When the back of a small battery lamp is opened, its cover hangs on thin leads. This part must keep any pull away from the solder joints at the motor and the lamp board.

- Two pairs of leads run upright down the flat back of a beech block, 4.5 mm to the left and right of a centre line. Each lead is 0.9 mm across its plastic, and the two of a pair lie 1.1 mm apart, centre to centre.
- All four must be gripped but not cut or crushed.
- The wood between the pairs is free for fixing.
- Room: 16 mm wide, 8 mm high, 10 mm deep from the block.
- It must come off for a change of motor.
- 300 a year.

The grip is set by groove depth, not by how hard somebody tightens. Each groove is 0.7 mm deep for leads of 0.9 mm, so the plastic is squeezed by 0.2 mm when the clamp meets the wood, and then no further.

A pair is 1.1 + 0.9 = 2.0 mm wide and lies in a groove of 2.4 mm. The grooves are 9 mm apart, which leaves 6.6 mm of land between them. One screw through a 2.4 mm hole in the middle presses on both pairs equally and lets the clamp come off.

The bar is 15 by 6 mm and 3 mm thick, so 2.3 mm remains over the grooves. The four corners that stand square to the block are rounded to 1 mm.

I make it of sintered nylon, which is tough and insulates. So small a piece fits into the gaps of any build and needs no mould. But sintering commonly holds only about ±0.3 mm: a groove 1.0 mm deep would leave the leads loose, and one of 0.4 mm would crush them. So the grooves of every clamp must be gauged, and only those 0.6 to 0.8 mm deep used, which squeeze the plastic by 0.1 to 0.3 mm.

CAD program (CadQuery, mm):

```python
"""Cable clamp. Presses both pairs of leads on the beech block, so that no pull reaches their solder joints.

z = 0 is the face that meets the block, and y runs up along the leads.
"""

import cadquery as cq

PAN_CLEAR = 2.4
PAD_R = 1
CLAMP_SIZE = (15, 6, 3)
GROOVE_X = 4.5
GROOVE_W = 2.4
GROOVE_DEPTH = 0.7
UP = (True, True, False)

grooves = (
    cq.Workplane("XY")
    .pushPoints([(-GROOVE_X, 0), (GROOVE_X, 0)])
    .box(GROOVE_W, CLAMP_SIZE[1], GROOVE_DEPTH, centered=UP)
)

clamp = (
    cq.Workplane("XY")
    .box(*CLAMP_SIZE, centered=UP)
    .edges("|Z")
    .fillet(PAD_R)
    .cut(grooves)
    .faces(">Z")
    .workplane(origin=(0, 0, 0))
    .hole(PAN_CLEAR)
)

result = clamp
```
